- Covers the belt drive on the front of a robot's slide and carries the bracket of a cable chain.
- Datum: the slide plate's front face is x = 0; y is measured from the arm's centre line, z from the slide's middle.
- Slide plate: 22 mm thick. Its outer edge runs from (y 117, z −141) to (183, 93), then up to z 190. M4 threads 9 mm behind the face: in the side edge at z 110 and 172, in the top edge at y 88.
- To be covered: a pulley 69 mm across at (140, 140) and idlers 60 mm across at (76.5, 87) and (76.5, 157), up to 39 mm proud.
- The arm travels up and down at y below 35, and its belt clamps at y below 62, up to x 45; both must stay free.
- Chain bracket: three M4 screws at (132, 180), (157, 180), (157, 160), about 30 N.
- 300 a year.

A cover with a sloping side sounds like a job for a mould or a welder, but one sheet does it. I cut 2 mm DC01 by laser and bend three walls: along the slanted edge, the upright edge and the top. They end just short of each other, so no corner needs welding.

The front stands 68 mm before the slide, well clear of the 39 mm drive and of the belt clamps. The side toward the arm stays open, and so does the bottom, so arm and clamps run past freely.

The walls are deep enough to lap 16 mm over the slide plate's edges. Three M4 screws go in from the side and top, through 5.5 mm holes that take up bending error. Once the chain's end is unscrewed, the cover comes off forwards with the arm in place.

The chain bracket's three screws pass through 4.5 mm holes in the front, close to the upper bends, where the sheet is stiffest. A round grille is cut beside them.

CAD program (FreeCAD, mm):

```python
"""Sub cover. Its outer face is x = 0."""

import math

import FreeCAD as App
import Part
from FreeCAD import Vector


def grid(us, vs):
    return [(u, v) for u in us for v in vs]


def row(first, pitch, count):
    return [first + k * pitch for k in range(count)]


def shifted(points, by):
    return [(u + by[0], v + by[1]) for u, v in points]


def polar(r, degrees, middle=(0, 0)):
    return middle[0] + r * math.cos(math.radians(degrees)), middle[1] + r * math.sin(math.radians(degrees))


CLEAR = {3: 3.4, 4: 4.5, 5: 5.5, 6: 6.6, 8: 9, 10: 11, 12: 13.5, 20: 22}  # ISO 273, medium
SHEET = 2
SLIDE_OUT = 183
SLIDE_TOE = 118
SLIDE_LOW = -141
SLIDE_KNEE = 89
SLIDE_TOP = 190
COVER_X, COVER_DEPTH = 68, 80
COVER_SIDE_SCREWS, COVER_TOP_SCREWS = grid([-9], (110, 172)), grid([-9], [88])
GUARD_SCREWS = [(132, 180), (157, 180), (157, 160)]
X, Y, Z = Vector(1, 0, 0), Vector(0, 1, 0), Vector(0, 0, 1)
UP = Vector(-1, 0, 0)  # from the outer face toward the slide


def outline(corners):
    """A face through corners (point, radius)."""
    points, ends, edges = [c[0] for c in corners], [], []
    for k, (p, radius) in enumerate(corners):
        if not radius:
            ends.append((p, p, None))
            continue
        a, b = (points[k - 1] - p).normalize(), (points[(k + 1) % len(points)] - p).normalize()
        half = a.getAngle(b) / 2
        leg = radius / math.tan(half)
        crown = p + (a + b).normalize() * (radius / math.sin(half) - radius)
        ends.append((p + a * leg, p + b * leg, crown))
    for (start, end, crown), following in zip(ends, ends[1:] + ends[:1]):
        if crown is not None:
            edges.append(Part.Arc(start, crown, end).toShape())
        if (following[0] - end).Length > 1e-6:
            edges.append(Part.makeLine(end, following[0]))
    return Part.Face(Part.Wire(edges))


def beside(points, by):
    """The open path moved to its left."""
    moved = []
    ways = [(b - a).normalize() for a, b in zip(points, points[1:])]
    for p, a, b in zip(points, ways[:1] + ways, ways + ways[-1:]):
        moved.append(p + UP.cross(a + b) * (by / (1 + a.dot(b))))
    return moved


def grille(d, at):
    """Three rings of slots between four slanted spokes."""
    slots = []
    for outer in row(d / 2, -d / 8, 3):
        for middle in row(0, 90, 4):
            arcs = []
            for r in (outer, outer - d / 13):
                half = 45 - math.degrees(math.asin(2.5 / r))
                arcs.append([Vector(-SHEET, *polar(r, middle + side * half, at)) for side in (-1, 0, 1)])
            wire = Part.Wire([
                Part.Arc(*arcs[0]).toShape(),
                Part.makeLine(arcs[0][2], arcs[1][2]),
                Part.Arc(*reversed(arcs[1])).toShape(),
                Part.makeLine(arcs[1][0], arcs[0][0]),
            ])
            slots.append(Part.Face(wire).extrude(X * SHEET))
    return slots


def holes(d, points, way):
    return [Part.makeCylinder(d / 2, SHEET, p, way) for p in points]


def flange(start, end, t, depth):
    """Bends the edge start to end of the sheet up by 90 degrees, at a radius of t. The sheet lies to the right of the edge.
    depth: the flange's flat length."""
    along = (end - start).normalize()
    out = UP.cross(along)
    profile = Part.Face(Part.makePolygon([start, end, end + UP * t, start + UP * t, start]))
    bend = profile.revolve(start + UP * 2 * t, along, 90)
    a, b = start + (UP + out) * 2 * t, end + (UP + out) * 2 * t
    wall = outline([(a, 0), (b, 0), (b + UP * depth, t), (a + UP * depth, t)]).extrude(out * -t)
    return [bend, wall]


toe, knee, top = beside([
    Vector(0, SLIDE_TOE, SLIDE_LOW),
    Vector(0, SLIDE_OUT, SLIDE_KNEE),
    Vector(0, SLIDE_OUT, SLIDE_TOP - SHEET),
], -SHEET)
slant = (knee - toe).normalize()
folds = [(toe, knee - slant), (knee + Z, top - Z), (top - Y, Vector(0, 74, top.z))]

corners = [(c, 0) for fold in folds for c in fold]
corners += [(Vector(0, 74, top.z - 4), 0), (Vector(0, 50, top.z - 4), 3), (Vector(0, 50, toe.z), 3)]
sheet = outline(corners).extrude(UP * SHEET)
flanges = []
for a, b in folds:
    flanges += flange(a, b, SHEET, COVER_DEPTH)
cover = sheet.multiFuse(flanges).removeSplitter()

cuts = grille(76, (118, 132))
cuts += holes(CLEAR[4], [Vector(-SHEET, y, z) for y, z in GUARD_SCREWS], X)
cuts += holes(CLEAR[5], [Vector(x, SLIDE_OUT, z) for x, z in shifted(COVER_SIDE_SCREWS, (-COVER_X, 0))], Y)
cuts += holes(CLEAR[5], [Vector(x, y, SLIDE_TOP) for x, y in shifted(COVER_TOP_SCREWS, (-COVER_X, 0))], Z)

result = cover.cut(cuts)
Part.show(result)
```
